- Job: the pad on a robot's rear that a charger's sprung finger presses on. It carries 4 A at 29 V.
- Datum: centre of the pad's outer face.
- In front: the robot's plastic shell with a slot 78 × 6.5 mm, centred on the pad. The pad should close the slot from behind.
- Behind: an insulating wall 5 mm thick with holes at x ±30 mm, countersunk to 6.8 mm across, for M3 × 8 screws, put in from the wall's far side.
- A lead is soldered to the back.
- Nothing may stand proud of the outer face, where the finger slides.
- Damp indoor air, daily docking.
- Two per robot, 120 a year.

Brass conducts well, solders easily and takes a thread, so a single flat piece does the whole job. It is laser-cut from C260 sheet, tapped, and nickel-plated for the damp.

At 84 × 12 mm it overlaps the slot by 3 mm at each end and 2.75 mm above and below, so the finger always meets metal. The corners are rounded to 2 mm.

The thickness comes from the screws. An M3 × 8 through a 5 mm wall has 3 mm left, and 3.04 mm sheet has room for all of it. The head, 6.72 mm across, sinks 0.04 mm into its countersink, though, so the tip of a full-length screw would end level with the face, and an M3 × 8 may be 0.29 mm over length: its tip would then stand 0.29 mm proud in the finger's path. So the screws are ground to 7.5 mm before they are fitted; their tips end about 0.5 mm under the face, and five turns of thread still hold. The two M3 threads are 60 mm apart. Current has no say: 4 A in a section of 36 mm² is next to nothing.

The part in build123d (millimetres):

```python
"""Charging contact."""

from collections import namedtuple
from build123d import *

CONTACT = (84, 12, 3.04)
CONTACT_SCREWS = 60  # M3 x 8, ground to 7.5 so that no tip stands out of the face
PITCH = {2: 0.4, 2.5: 0.45, 3: 0.5, 4: 0.7, 5: 0.8, 6: 1, 8: 1.25, 10: 1.5, 12: 1.5}
DOWN = (Align.CENTER, Align.CENTER, Align.MAX)


def section(*points):
    """Half section of a round piece from (diameter, z) corners; a third number chamfers that corner."""
    corners = [Vector(p[0] / 2, 0, p[1]) for p in points]
    outline = []
    for k, (point, here) in enumerate(zip(points, corners)):
        beside = (corners[k - 1], corners[(k + 1) % len(corners)]) if len(point) > 2 else ()
        outline += [here + (other - here).normalized() * point[2] for other in beside] or [here]
    return Face(Wire.make_polygon(outline))


Holes = namedtuple("Holes", "spots d depth kind blind head sink", defaults=("drill", False, None, None))


def spots(points, z, way=1):
    return [Plane((x, y, z), (1, 0, 0), (0, 0, way)) for x, y in points]


def corners(dx, dy, at=(0, 0)):
    return sorted({(at[0] + sx * dx / 2, at[1] + sy * dy / 2) for sx in (-1, 1) for sy in (-1, 1)})


def drill(*sets):
    """Cuts sets of holes into the part being built."""
    for h in sets:
        with Locations(*[spot.location for spot in h.spots]):
            if h.sink:
                add(Solid.revolve(section((0, 0.5), (h.sink + 1, 0.5), (h.d, (h.d - h.sink) / 2), (h.d, -h.depth), (0, -h.depth)), 360, Axis.Z), mode=Mode.SUBTRACT)
            else:
                Cylinder(h.d / 2, h.depth, align=DOWN, mode=Mode.SUBTRACT)
            if h.blind:
                core, deep = (h.d - PITCH[h.d], h.depth + 2 * PITCH[h.d]) if h.kind == "tap" else (h.d - 0.2, h.depth + 1) if h.kind == "ream" else (h.d, h.depth)
                add(Solid.revolve(section((0, 0), (core, 0), (core, -deep), (0, -deep - 0.3 * core)), 360, Axis.Z), mode=Mode.SUBTRACT)
            if h.head:
                Cylinder(h.head[0] / 2, h.head[1], align=DOWN, mode=Mode.SUBTRACT)


def contact_holes():
    return dict(screws=Holes(spots(corners(CONTACT_SCREWS, 0), CONTACT[2]), 3, CONTACT[2], "tap"))


with BuildPart() as contact:
    with BuildSketch():
        RectangleRounded(*CONTACT[:2], 2)
    extrude(amount=CONTACT[2])
    drill(*contact_holes().values())

result = contact.part
```
